On an outdoor percussion robot, a shoulder rocks on a sleeve round an M8 bolt that is threaded along its length and passes through two side plates. The sleeve must hold two washers 34 mm apart against a hand-tightened wing nut, say 2 kN, without pinching the shoulder, whose plastic bushes have a 12.1 mm bore. When the nut and the right-hand plate come off for service, sleeve and bolt have to stay standing on the left-hand plate, loaded by about 50 N in use. Twenty are needed a year.

To stay standing, the sleeve must grip the bolt by itself, so 12 mm of its left end is tapped M8. Screwed up, it clamps the left plate between its end and the bolt's head and makes a fixed stud. The other 22 mm is bored to 8.4 mm, which clears the thread.

Its 34 mm length sets the washers' distance, so the wing nut's force runs through steel and never reaches the shoulder. The smallest section under that force is the left end, chamfered inside and out, 11.3 outside and 8.6 inside: 42 mm², on which 2 kN puts 47 MPa.

It is turned from free-cutting stainless, as the outside is a running face that must not rust. That face is 11.9 mm, 0.2 under the bushes' bore. The ends are square, with 0.3 mm chamfers.

The part in build123d (millimetres):

```python
"""Pivot sleeve. Screwed onto the pivot bolt, it makes a fixed stud of it; it takes the wing nut's force, so that the shoulder stays free.

Drawn upright about its middle, with its left end at the top (+z).
"""

from build123d import *

SMALL_LEAD_IN = 0.3
BODY_IN = 17  # centre to a body plate's inner face
SWEEP_DEPTH = 2
THRUST_T = 2
SLEEVE_D, SLEEVE_BORE, SLEEVE_THREAD = 11.9, 8.4, 12  # its left end is tapped M8
SLEEVE_L = 2 * (BODY_IN + SWEEP_DEPTH - THRUST_T)
HUNG = (Align.CENTER, Align.CENTER, Align.MAX)


def rims(part, axis, at, diameters):
    """The circular edges of these diameters that lie in the plane at that place along the axis."""
    return [e for e in part.edges().filter_by(GeomType.CIRCLE) if any(abs(2 * e.radius - d) < 1e-3 for d in diameters) and abs(e.arc_center.dot(axis.direction) - at) < 1e-3]


with BuildPart() as sleeve:
    Cylinder(SLEEVE_D / 2, SLEEVE_L)
    Hole(4)
    chamfer(rims(sleeve, Axis.Z, -SLEEVE_L / 2, [SLEEVE_D]) + rims(sleeve, Axis.Z, SLEEVE_L / 2, [SLEEVE_D, 8]), SMALL_LEAD_IN)
    with Locations((0, 0, SLEEVE_L / 2 - SLEEVE_THREAD)):
        Cylinder(SLEEVE_BORE / 2, SLEEVE_L, align=HUNG, mode=Mode.SUBTRACT)

result = sleeve.part
```
